- The post carries a balance's pan support and passes its load down to the load cell's carrier.
- Datum: top of an aluminium seat with a 6.1 mm bore, 5 mm thick, lying on the carrier. The carrier is 8 mm thick and tapped M6. The post also clamps the seat.
- Pan support: a moulded socket, 10 mm across at 12 mm above the datum, narrowing 1 in 10 to 8 mm at its floor, 32 mm up. It must lift off by hand, even after an overload. The floor has a 5.5 mm hole in the middle.
- A 4 mm coil spring has to stand in the post's top and touch the metal pan, 35.2 mm up, to earth it.
- Parts round it that it must not touch: 16 mm holes, up to 11 mm above the datum.
- Load: 21.6 N up to 45 mm off the axis; by accident 200 N anywhere on the 180 mm pan.
- Splashes of water and ethanol. 4,000 a year.

If the socket's flanks took the load, a 1 in 10 taper would wedge under 200 N. So the post carries the support on its flat tip, 32 mm up, and the cone is 0.1 mm smaller than the socket. The flanks only keep the support upright.

Stainless 303 turns well, conducts and resists splashes. The body is 12 mm thick, which leaves 2 mm round it in the 16 mm holes. At worst, 200 N at the rim gives 200 x 90 = 18 N m. That puts about 190 MPa on the cone's 9.9 mm root and, levered over the shoulder's edge, at least 18,000 / 6 = 3,000 N more on the stud, so this case needs a proof test.

An M6 stud 12.5 mm long passes the seat and enters the carrier by 7.5 mm; the body's shoulder clamps the seat. A 3 mm cross hole, 5 mm above the shoulder, takes a bar for tightening. The tip has a 3.9 mm hole, 1.5 mm deep, which grips the 4 mm spring.

CAD program (CadQuery, mm):

```python
"""Cone post."""

import cadquery as cq

CONTACT_SEAT = (3.9, 1.5)
PAD_Z = 17
CELL_H = 24
CELL_STEP = 1.5
CELL_Z = PAD_Z + CELL_STEP
CELL_TOP = CELL_Z + CELL_H
CARRIER_Z = CELL_TOP + CELL_STEP
CARRIER_T = 8
CARRIER_TOP = CARRIER_Z + CARRIER_T
POST_D, POST_M, CONE_Z, CONE_H, CONE_D, CONE_TAPER, TOMMY_D, TOMMY_Z = 12, 6, 69, 20, 10, 0.1, 3, 62
CONE_PLAY = 0.1  # the cone's tip carries the pan support, so that an overload can't wedge it on; the flanks only keep it from tilting
SEAT_T = 2
SEAT_CONE_H = 3
POST_Z = CARRIER_TOP + SEAT_T + SEAT_CONE_H
POST_STUD = 12.5


def turned(*profile):
    """A piece revolved about z from (radius, z) corners."""
    return cq.Workplane("XZ").polyline(profile).close().revolve(360, (0, 0), (0, 1))


m, r, foot, root = POST_M / 2, POST_D / 2, CONE_Z - POST_Z, (CONE_D - CONE_PLAY) / 2
tip = root - CONE_TAPER * CONE_H / 2
cone = turned((0, -POST_STUD), (m - 0.7, -POST_STUD), (m, 0.7 - POST_STUD), (m, 0), (r, 0), (r, foot - 2), (root, foot - 1), (root, foot),
              (tip + CONE_TAPER * 0.8 / 2, foot + CONE_H - 0.8), (tip - 0.7, foot + CONE_H), (0, foot + CONE_H))
tommy = (
    cq.Workplane("XZ", origin=(0, 0, TOMMY_Z - POST_Z))
    .circle(TOMMY_D / 2)
    .extrude((POST_D + 1) / 2, both=True)
)
cone = cone.cut(tommy)  # for the bar that tightens it
cone = cone.faces(">Z").workplane(origin=(0, 0, foot + CONE_H)).hole(CONTACT_SEAT[0], CONTACT_SEAT[1])

result = cone
```
